Design the cover for the battery opening in a robot's rear deck. It comes off at every battery change, by hand and without tools, and keeps fingers and loose parts away from the fuses below. Nothing stands on it. One is needed.

Datum: the middle of the opening, x to the rear. The opening is 200 mm in x and 188 mm in y, with a bay 64 mm wide that runs 22 mm further at the rear. Two M4 studs stand 8 mm out of the deck at x = -108 and x = 130, on the middle line.

A beacon stands at x = -44, y = -92, with a 64 mm base 8 mm high and a 60 mm lamp above it; the opening's edge passes round it at 36 mm from its centre. At x = 126 there are two push buttons: a stop at y = 60, with a 40 mm head whose underside is 15 mm above the deck, and a reset 30 mm wide at y = -60. The deck is flat painted sheet.

The opening has an awkward outline, with a bay at one end and a bite out of one side, so a laser-cut sheet that follows it, flat but for two finger tabs, is the simplest cover. I use 2 mm 5052-H32, bent and then painted like the deck.

It laps the deck by 6 mm along the straight edges, enough that it can't drop in. Round the beacon there isn't room for that. The cut-out there has a 33 mm radius, which clears the beacon's base by 1 mm and still laps the deck by 3 mm.

At each stud a round ear of 9 mm radius carries a 4.5 mm hole. Over the 2 mm sheet, 6 mm of stud is left for a knurled nut that fingers can turn. Two nuts are enough, as nothing loads the cover. Beside the stop button the bay's edge lies at y = 38, 2 mm clear of the 40 mm head. The hatch's main rear edge, at x = 106, has no clearance to that head, so the hatch is lifted off its studs, drawn forward by 2 mm under the head's level, and then taken out. Once off the studs it is also above the beacon's base, and the lamp leaves it 3 mm for that move.

With the nuts off the hatch lies flat on the deck all round. A plain sheet offers fingers only a 2 mm edge there, yet it must rise 8 mm to leave the studs. So each side edge (y = -100 and y = 100) has a tab 40 mm wide, centred on x = 30 and turned up from the same sheet to 15 mm above the deck, for finger and thumb. The bend has a 2 mm inner radius and begins at the edge, so the 6 mm lap stays whole, and 11 mm of the tab stands straight. On the beacon's side 22 mm is left between the tab and the beacon's base.

CAD program (CadQuery, mm):

```python
"""Battery hatch.

The middle of the opening lies at x = 132, y = 0 here, and z = 0 is the top of the deck, which the program calls the lid."""

import cadquery as cq

CLEAR = {2.5: 2.9, 3: 3.4, 4: 4.5, 5: 5.5, 6: 6.6, 8: 9}
LID_T = 2
LID_W = 296
BEACON_AT = (88, -92)
BEACON_D = 64
HATCH_X, HATCH_L, HATCH_W, HATCH_LAP, HATCH_BAY_L, HATCH_BAY_W, HATCH_EAR = 132, 200, 188, 6, 22, 64, 8
HATCH_STUDS = [(HATCH_X - HATCH_L / 2 - HATCH_EAR, 0), (HATCH_X + HATCH_L / 2 + HATCH_BAY_L + HATCH_EAR, 0)]
HATCH_TAB_X, HATCH_TAB_L, HATCH_TAB_H, HATCH_TAB_R = HATCH_X + 30, 40, 15, 5
BEND_R = 2


def hatch_outline(lap=0):
    """The lid's opening, or with a lap the hatch over it; both pass round the beacon."""
    middle = cq.Workplane("XY", origin=(HATCH_X, 0, 0))
    bay = middle.box(
        HATCH_L / 2 + HATCH_BAY_L + lap, HATCH_BAY_W + 2 * lap, LID_T, centered=(False, True, False)
    )
    slot_w = BEACON_D + 2 + HATCH_LAP - lap
    beacon = (
        cq.Workplane("XY")
        .center(BEACON_AT[0], -LID_W / 2)
        .slot2D(LID_W + 2 * BEACON_AT[1] + slot_w, slot_w, 90)
        .extrude(LID_T)
    )
    return (
        middle.box(HATCH_L + 2 * lap, HATCH_W + 2 * lap, LID_T, centered=(True, True, False))
        .union(bay)
        .cut(beacon)
        .edges("|Z")
        .filter(lambda e: abs(e.Center().y - BEACON_AT[1]) > 0.1)
        .fillet(1.5 + lap)
    )


ears = cq.Workplane("XY").pushPoints(HATCH_STUDS).circle(HATCH_EAR + 1).extrude(LID_T)
holes = cq.Workplane("XY").pushPoints(HATCH_STUDS).circle(CLEAR[4] / 2).extrude(LID_T)

# finger tabs; their bends begin at the side edges
inside = HATCH_W + 2 * (HATCH_LAP + BEND_R)
hollow = (
    cq.Workplane("XY", origin=(HATCH_TAB_X, 0, LID_T))
    .box(HATCH_TAB_L, inside, HATCH_TAB_H, centered=(True, True, False))
    .edges("|X and <Z")
    .fillet(BEND_R)
)
tabs = (
    cq.Workplane("XY", origin=(HATCH_TAB_X, 0, 0))
    .box(HATCH_TAB_L, inside + 2 * LID_T, HATCH_TAB_H, centered=(True, True, False))
    .edges("|X and <Z")
    .fillet(BEND_R + LID_T)
    .cut(hollow)
    .edges("|Y and >Z")
    .fillet(HATCH_TAB_R)
)

hatch = hatch_outline(HATCH_LAP).union(ears).union(tabs).cut(holes)

result = hatch
```
